Carries 100 A from a fuse link's cap to a cable clamp; 150,000 a year. Datum: the middle of the floor between the jaws, z along the jaws towards their mouth, y along the link, x across.

- The cap is 22.2 mm across, with its axis at z 15.5, and covers y −6 to 10. It enters and leaves through the mouth.
- A separate steel spring squeezes the jaws from outside; the copper needn't supply most of the force.
- The cable is clamped on a flat whose mid-plane runs from (y, z) −8.7, −18.8 to −20.5, −24.3. The clamp cage round it is 21 mm wide inside, with 3 mm corner radii, and must still squeeze strands of 0.85 mm.
- With the holder open, a live-side gap of 6 mm is needed to a 22.2 mm link sliding past. Its axis passes through x 0, y 18.2, z 19.4, tilted 35° from z towards −y.
- At most 3.5 A/mm².
- Case walls at x ±15.7.

Current density and a warm, tight space call for copper. With the force left to a steel spring, soft ETP strip will do, stamped, bent and silver plated against oxide.

The strip is 1.6 mm thick. The tail is 18 mm wide, so 100 A / 28.8 mm² = 3.5 A/mm². In the cage its edges meet the round corners 0.4 mm off the floor, which is less than one strand.

The jaws are 13 mm wide and straight up to z 19.1, 3.6 mm past the cap's axis, so the cap rests on flat metal. Beyond that they flare outwards at 40° to guide it in.

A full-width jaw would come too close to the passing link. I cut its corner parallel to the link's path, which leaves just over 6 mm. At the contact line each jaw is still about 11 mm wide, or 35 mm² for the pair. Inside bend radii equal the thickness, to avoid cracks.

CAD program (FreeCAD, mm):

```python
"""Upper contact."""

import math
import FreeCAD as App
import Part
from FreeCAD import Vector


def turned(point, angle, origin=(0, 0)):
    """A point of a side profile, turned about the origin of its own frame and set down at origin."""
    c, s = math.cos(math.radians(angle)), math.sin(math.radians(angle))
    return origin[0] + c * point[0] - s * point[1], origin[1] + s * point[0] + c * point[1]


PITCH = 35
SIDE = PITCH / 2
BOTTOM = 4
TOP = 124.5
WALL = 2.6
RAIL_Z = 73.9
CHANNEL_DEEP = 1
NOSE_HEIGHT = 45
NOSE_LOW = RAIL_Z - NOSE_HEIGHT / 2
CAP_D = 22.2
PIVOT = (41.5, NOSE_LOW + 4.5)
LEAN = 25
AXIS_Y = -9.2
COPPER = 1.6
COPPER_BEND = 1.6
TAIL_WIDTH = 18
CAGE = 2
CAGE_LENGTH = 13
CAGE_OPENING = 10.2
CAGE_BACK = CHANNEL_DEEP + WALL
TAIL_BACK = CAGE_BACK + CAGE + CAGE_OPENING
TAIL_Y = TAIL_BACK + COPPER / 2
MOUTH_DEPTH = 6
TERMINAL_Z = (BOTTOM + MOUTH_DEPTH + CAGE_LENGTH / 2, TOP - MOUTH_DEPTH - CAGE_LENGTH / 2)
OUTWARD = (-1, 1)
JAW_WIDTH, JAW_LENGTHS, FLARE, FLARE_ANGLE = 13, (15.7, 20), 2.6, 40
JAW_RELIEF = [(JAW_WIDTH / 2, 12.6), (3, 17.6), (-0.7, 19.2), (-0.7, 26)]  # cut off the upper jaws, which stay 6 from a link that slides past
TOE, NECK = 10, 8
TILTS = (25, -90 - LEAN)
GRIPS = ((AXIS_Y - 3.5, -20.4), (AXIS_Y + 4.5, 25.7))  # corners of the flares, in the swinging fuse holder's own frame about its pivot: well past the link's axis
CLIPS = [(tilt, turned((0, -length), tilt, turned(grip, -LEAN, PIVOT))) for tilt, length, grip in zip(TILTS, JAW_LENGTHS, GRIPS)]
KNEES = [turned((-NECK - (COPPER_BEND + COPPER / 2) * math.tan(math.radians(abs(tilt) / 2)), -COPPER / 2), tilt, at) for tilt, at in CLIPS]


def mirrored(half):
    return [(-a, b) for a, b in reversed(half)] + half


def in_clip(points, tilt, at):
    return [turned((y - at[0], z - at[1]), -tilt) for y, z in points]


JAW_X = (CAP_D + COPPER) / 2
JAW_LINES = [mirrored([(JAW_X, -COPPER / 2), (JAW_X, length), turned((0, FLARE), -FLARE_ANGLE, (JAW_X, length))]) for length in JAW_LENGTHS]
TAIL_LINES = [[(TOE, -COPPER / 2), *in_clip([knee, (TAIL_Y, knee[1]), (TAIL_Y, z + out * CAGE_LENGTH / 2)], *clip)]
              for knee, z, out, clip in zip(KNEES, TERMINAL_Z, OUTWARD, CLIPS)]


def bent_strip(line, across, width, thickness, radius):
    """A strip along a centre line of 3D points, its width along the unit vector across, radius inside its bends."""
    middle = radius + thickness / 2
    ways = [(b - a).normalize() for a, b in zip(line, line[1:])]
    normals = [across.cross(way) for way in ways]

    # points of the centre line with their normals: the ends, and start, middle and end of each bend
    stations = [(line[0], normals[0])]
    for i in range(1, len(line) - 1):
        before, after = ways[i - 1], ways[i]
        reach = middle * math.tan(before.getAngle(after) / 2)
        start = line[i] - before * reach
        end = line[i] + after * reach
        to_centre = middle if after.dot(normals[i - 1]) > 0 else -middle
        normal = (normals[i - 1] + normals[i]).normalize()
        crown = start + normals[i - 1] * to_centre - normal * to_centre
        stations += [(start, normals[i - 1]), (crown, normal), (end, normals[i])]
    stations.append((line[-1], normals[-1]))

    # round the profile: out along one side, back along the other
    there = [point + normal * (thickness / 2) for point, normal in stations]
    back = [point - normal * (thickness / 2) for point, normal in reversed(stations)]
    edges = []
    for side, following in ((there, back), (back, there)):
        for i in range(0, len(side), 3):
            if i > 0:
                edges.append(Part.Arc(side[i - 2], side[i - 1], side[i]).toShape())
            edges.append(Part.LineSegment(side[i], side[i + 1]).toShape())
        edges.append(Part.LineSegment(side[-1], following[0]).toShape())
    profile = Part.Face(Part.Wire(edges))
    return profile.translated(across * (-width / 2)).extrude(across * width)


def contact(jaws, tail):
    jaw_strip = bent_strip([Vector(x, 0, z) for x, z in jaws], Vector(0, 1, 0), JAW_WIDTH, COPPER, COPPER_BEND)
    tail_strip = bent_strip([Vector(0, y, z) for y, z in tail], Vector(1, 0, 0), TAIL_WIDTH, COPPER, COPPER_BEND)
    return jaw_strip.fuse(tail_strip).removeSplitter()


upper = contact(JAW_LINES[1], TAIL_LINES[1])
relief = [Vector(-SIDE, y, z) for y, z in [*JAW_RELIEF, (TOE, JAW_RELIEF[-1][1])]]
relief = Part.Face(Part.makePolygon(relief + relief[:1])).extrude(Vector(2 * SIDE, 0, 0))
upper = upper.cut(relief).removeSplitter()

result = upper
Part.show(result)
```
